A small air pump needs the link between its crank and its diaphragm. The crank carries a ball bearing, 8 mm outside and 2.5 mm wide, round a circle of 0.7 mm radius at up to 7,000 rpm. Take the bearing's centre as datum.

The diaphragm lies 13 mm from it, with its face parallel to the crank's axis. Its silicone hub is 0.8 mm thick with a 3.2 mm hole. The hub is held from the far side by a washer, 2.2 × 5 × 0.3 mm, and a 1.7 × 5 mm tapping screw, and must not leak. The diaphragm alone guides that end sideways.

Between them the link passes the pump's 4.3 mm wall through a 7.8 mm hole, which widens to 12 mm for the last 1.7 mm before the diaphragm. It is fitted through this hole, diaphragm end first. The pump makes 30 kPa on about 64 mm² of diaphragm. Number needed: 20,000 a year.

The air load is only 64 × 0.03 = 1.9 N, so fits and moulding set the sizes, not strength. The rod is injection moulded in PA6, which takes the fast alternating load and holds a tapping screw.

The eye's bore is 7.92 mm, a light press on the bearing, with a lip on one side that stops it. Its ring is 1.3 mm thick.

At the other end a 6 mm foot supports the diaphragm's hub, its edge rounded to 0.4 mm so that the flexing rubber does not chafe. A spigot, 3.2 mm wide and 0.65 mm high, fills the hub's hole. The washer lands on the spigot, so the 0.8 mm rubber is always squeezed by 0.15 mm, however tight the screw is.

The shank is 2.8 mm, and 3.8 mm round the screw's 1.36 mm pilot hole. The rod swings 3 degrees each way and stays clear of the wall's hole. The mould parts through its middle, and one slide cores the pilot hole.

The model, in CadQuery:

```python
"""Pump rod. Its origin is the middle of its eye, which holds the bearing against a lip; the diaphragm's hub sits on the spigot at -x."""

import cadquery as cq

ROD_L = 13
BEARING_D = 8
BEARING_W = 2.5
BEARING_PRESS = 0.08
PUMP_PILOT_D = 1.36
FOOT_D = 6
FOOT_ROUND = 0.4

r, lip = (BEARING_D - BEARING_PRESS) / 2, BEARING_W / 2
eye = (
    cq.Workplane("XZ")
    .polyline([(r + 0.1, -1.5), (r + 1.3, -1.5), (r + 1.3, lip + 0.8), (r - 0.35, lip + 0.8), (r - 0.35, lip), (r, lip), (r, -lip)])
    .close()
    .revolve(360, (0, 0), (0, 1))
)
shank = (
    cq.Workplane("XY")
    .moveTo(-(r + 0.5), 0)
    .lineTo(-(r + 0.5), 1.4)
    .lineTo(-(ROD_L - 7), 1.4)
    .lineTo(-(ROD_L - 5), 1.9)
    .lineTo(-(ROD_L - 1.1), 1.9)
    .lineTo(-(ROD_L - 1.1), FOOT_D / 2)
    .lineTo(-(ROD_L - FOOT_ROUND), FOOT_D / 2)
    .tangentArcPoint((-FOOT_ROUND, -FOOT_ROUND), relative=True)
    .lineTo(-ROD_L, 1.6)
    .lineTo(-(ROD_L + 0.65), 1.6)
    .lineTo(-(ROD_L + 0.65), PUMP_PILOT_D / 2)
    .lineTo(-(ROD_L - 5), PUMP_PILOT_D / 2)
    .lineTo(-(ROD_L - 5), 0)
    .close()
    .revolve(360, (0, 0), (1, 0))
)

result = eye.union(shank)
```
